When a delivery van leans in a bend, this spring ties the two ends of its rigid rear axle together through the frame. It turns in two rubber seats, 46 mm wide over their lips and centred 250 to each side of the van's middle; 260 behind that axis, at each end, an M10 stud comes in from outside, square to the van's length, and its shoulder rests 340 from the middle. The axle can roll 4.6 degrees each way, which moves the two studs 57 mm apart in height, many thousand times, in road spray. One is needed per van, or 300 a year.

Torsion between the two levers does the work. A height difference of 57 mm over 260 mm levers twists the bar by 0.22 rad. With a 26 mm bar and 670 mm between levers, the shear stress is 79,000 × 13 × 0.22 / 670 = 340 MPa, if the levers don't bend at all.

That calls for spring-hard steel, so I take 42CrMo4, bent soft and then hardened and tempered to 44 HRC. The bends have a radius of 52, twice the bar's diameter. They begin 283 from the middle and so stay 10 mm clear of the rubber seats.

The ends are flattened to 10.4 x 51, which keeps the bar's area, and punched 10.5 for the studs. The flats stand upright, so each stud passes through the thin way and its shoulder meets a broad face. Powder coat protects the surface from pits, where cracks would start.

CAD program (FreeCAD, mm):

```python
"""Stabiliser bar."""

import math

import FreeCAD as App
import Part
from FreeCAD import Vector

STABILISER_D = 26
STABILISER_X = 335
STABILISER_LEVER = 260
STABILISER_BEND_R = 52
STABILISER_FLAT, STABILISER_HOLE = 45, (10.5, 20)  # length of a flattened end; diameter of its hole, and its distance from the tip
Y = Vector(0, 1, 0)
SIDES = (1, -1)  # left, right
FAR = 4000


def rod(d, start, end):
    """A cylinder between two points."""
    way = Vector(end) - Vector(start)
    return Part.makeCylinder(d / 2, way.Length, Vector(start), way)


FLAT_T, FLAT_W, FLAT_RUN = (share * STABILISER_D for share in (0.4, 1.96, 1.2))


def disc(d):
    return Part.Wire(Part.makeCircle(d / 2))


def across(shape, x, y):
    """A profile drawn in XY, stood across the lever at (x, y)."""
    place = App.Placement(Vector(x, y, 0), App.Rotation(Vector(1, 0, 0), 90))
    return shape.transformed(place.toMatrix())


x, tip = STABILISER_X, STABILISER_LEVER + STABILISER_HOLE[1]
flat, round_again = tip - STABILISER_FLAT, tip - STABILISER_FLAT - FLAT_RUN

r = STABILISER_BEND_R
mid = r * (1 - math.sqrt(0.5))  # middle of a bend, from the corner's two sides
path = Part.Wire([
    Part.LineSegment(Vector(-x, round_again, 0), Vector(-x, r, 0)).toShape(),
    Part.Arc(Vector(-x, r, 0), Vector(-x + mid, mid, 0), Vector(-x + r, 0, 0)).toShape(),
    Part.LineSegment(Vector(-x + r, 0, 0), Vector(x - r, 0, 0)).toShape(),
    Part.Arc(Vector(x - r, 0, 0), Vector(x - mid, mid, 0), Vector(x, r, 0)).toShape(),
    Part.LineSegment(Vector(x, r, 0), Vector(x, round_again, 0)).toShape(),
])
bar = path.makePipeShell([across(disc(STABILISER_D), -x, round_again)], True, False)

ends = []
for s in SIDES:
    end = across(Part.makePlane(FLAT_T, FLAT_W, Vector(-FLAT_T / 2, -FLAT_W / 2, 0)), s * x, flat)
    ends.append(Part.makeLoft([across(disc(STABILISER_D), s * x, round_again), end.OuterWire], True, False))
    ends.append(end.extrude(Y * STABILISER_FLAT))
bar = bar.fuse(ends).removeSplitter()
bar = bar.cut(rod(STABILISER_HOLE[0], (-FAR, STABILISER_LEVER, 0), (FAR, STABILISER_LEVER, 0)))

result = bar
Part.show(result)
```
